We need the rib that closes each end of a survey drone's centre wing, where the outer wing slides on. Datum: y forward from the spar's axis, z up from the chord plane.

- Wing section: leading edge at y = 86, trailing edge at -170, skins 1 mm thick. Outer faces are at z = 21.3 and -9.1 at y = 42, and at 25.8 and -9.4 at y = 0. Behind y = -68 they run straight, at 1.2 + 0.19a above and 1.2 + 0.055a below, with a the distance from the trailing edge.
- The spar, a 22 mm square tube, passes through at (0, 10).
- A 20 x 10 mm signal socket is held here at (-31, 8) and gets pushed with about 20 N.
- A 7.9 mm dowel passes at (-80, 6); another rib further in locates it.

Wing bending stays in the spar. Outdoor use, inside a closed wing. 300 a year.

The rib keeps the skins to their section and holds one socket, so it needs little strength but an accurate outline. Laser-cut 3 mm plywood gives that without tooling, and it glues well to the skins.

- The outline stands 0.1 mm inside the skins for the glue. It stops 12 mm ahead of the trailing edge, where only about 3 mm is left between them.
- The spar's opening is 22.2 mm square, so the rib slides along the tube and is bonded there. About 3 mm of wood remains above it at the thinnest place.
- The socket's window is 20.2 x 10.2 mm, a glue fit that takes the 20 N.
- The dowel's hole is 9 mm. With over 0.5 mm of room all round, this rib can't fight the one that locates the dowel.
- Three rounded windows, 44 x 13, 22 x 13 and 28 x 7 mm, take out wood between and beyond these openings.

CAD program (OpenSCAD, mm):

```openscad
// End rib, drawn flat: X is the brief's y, Y is the brief's z, and Z = 0 is the middle of the plywood's thickness.

$fn = 96;
eps = 0.01;

GLUE = 0.1;  // bond line
WING_FOIL = [[0.065, 0.30, 0.19], [0.04, 0.25, 0.055]];  // nose, crest and slope of the upper and lower flanks
CURVED = 0.6;  // share of the chord ahead of the straight part
EDGE = 1.2;  // half the trailing edge's thickness
le = 86;
chord = 256;
WING_SKIN = 1.0;
SPAR = 22;
SPAR_R = 2;
SPAR_Z = 10;
DOWEL = 8;
DOWEL_Y = -80;
DOWEL_Z = 6;
THIN_PLY = 3;
CABLE_Y = -31;  // the cable way behind the spar
CABLE_Z = 8;
SIGNAL_PLUG = [20, 10];

module window(x, y, width, height, radius = 0) {
    translate([x, y])
        if (radius > 0)
            offset(r = radius)
                square([width - 2 * radius, height - 2 * radius], center = true);
        else
            square([width, height], center = true);
}

function bezier(p, t) =
    pow(1 - t, 3) * p[0] + 3 * t * pow(1 - t, 2) * p[1]
    + 3 * t * t * (1 - t) * p[2] + pow(t, 3) * p[3];

// A point of the flank's straight part, a distance ahead of the trailing edge
function line(ahead, slope, inset) =
    [le - chord + ahead, EDGE + slope * ahead - inset * sqrt(1 + slope * slope)];

// Points (y, height) of one flank: a cubic from the nose, then the end of its straight part.
function flank(form, inset, steps = 128) =
    let (
        slope = form[2],
        cubic = [
            [le - inset, 0],
            [le - inset, form[0] * chord - 1.5 * inset],
            line((1 - form[1]) * chord, slope, inset),
            line((1 - CURVED) * chord, slope, inset)
        ]
    )
    concat([for (i = [0:steps]) bezier(cubic, i / steps)], [line(inset, slope, inset)]);

// An aerofoil in the plane (y, z)
module foil(forms, inset) {
    upper = flank(forms[0], inset);
    lower = flank(forms[1], inset);
    polygon(concat(upper, [for (i = [len(lower) - 1:-1:1]) [lower[i][0], -lower[i][1]]]));
}

// The room inside the skins, between two values of y.
module rib_outline(forms, wall) {
    front = le;
    rear = le - chord + 12;
    intersection() {
        foil(forms, wall + GLUE);
        window((front + rear) / 2, 0, front - rear, 100);
    }
}

module break_rib_windows() {
    window(42, 5, 44, 13, 6);
    window(-58, 6, 22, 13, 6);
    window(-104, 4, 28, 7, 3);
}

linear_extrude(height = THIN_PLY, center = true)
    difference() {
        rib_outline(WING_FOIL, WING_SKIN);
        window(0, SPAR_Z, SPAR + 2 * GLUE, SPAR + 2 * GLUE, SPAR_R);
        window(CABLE_Y, CABLE_Z, SIGNAL_PLUG[0] + 2 * GLUE, SIGNAL_PLUG[1] + 2 * GLUE);
        translate([DOWEL_Y, DOWEL_Z])
            circle(d = DOWEL + 1);
        break_rib_windows();
    }
```
